- Carries a fan motor outside an incubator chamber and seals its shaft where it enters.
- Datum: inner face of the chamber's back, a 1 mm stainless sheet to which the part is welded gas-tight.
- Shaft seal 6 x 16 x 5 mm, fitted from the chamber side, flush with the datum.
- Motor: 6 mm shaft, spigot 11.97 mm in diameter and 14 mm long, body 36 mm long. It must come out for service.
- A rear wall stands 62 to 63 mm behind the datum. Its grommet seals on a 20 mm diameter.
- The cabinet's cover is 127 mm behind the datum.
- The chamber reaches 180 °C and moves as it grows. The motor must stay cool and in line with the seal.
- Saturated air at the inner end.
- 2,000 a year.

Seal and motor must share one axis while the chamber moves, so both sit in a single sleeve that moves with it. The 16 mm seal seat and the 12 mm motor bore are cut in one chucking, which keeps them in line. The material is stainless 304, as it is welded to the chamber and meets its moisture.

The sleeve is also a heat path. At its full 20 mm diameter it would pass about 11 W with 140 K along 42 mm. I turn that length down to 14 mm, which leaves a 1 mm wall: 16 W/m K x 41 mm² x 140 K / 42 mm is about 2 W.

Full diameter remains for 12 mm at the weld, and again from 54 mm, where the grommet seals. At 74 mm long, the sleeve ends 11 mm behind the rear wall. There one M4 set screw, 4.5 mm from the end, holds the motor's spigot and stays within reach.

CAD program (OpenSCAD, mm):

```openscad
// Seal housing.

$fn = 96;

eps = 0.01;

seal_d = 16;
seal_l = 5;
pilot_d = 12;
housing_d = 20;
housing_l = 74;
waist_d = 14;
waist = [12, 54];  // the thin waist keeps heat from the motor

set_screw_d = 4;
set_screw_z = housing_l - 4.5;

// A round piece from its (r, z) outline.
module turned(profile) {
    rotate_extrude()
        polygon(profile);
}

module housing() {
    r = housing_d / 2;
    waist_r = waist_d / 2;
    bore = pilot_d / 2;
    a = waist[0];
    b = waist[1];

    difference() {
        turned([
            [seal_d / 2, 0], [r, 0], [r, a], [waist_r, a], [waist_r, b],
            [r, b], [r, housing_l], [bore, housing_l], [bore, seal_l],
            [seal_d / 2, seal_l]
        ]);

        // set screw, through the +y wall only
        translate([0, 0, set_screw_z])
            rotate([-90, 0, 0])
                cylinder(d = set_screw_d, h = housing_d);
    }
}

housing();
```
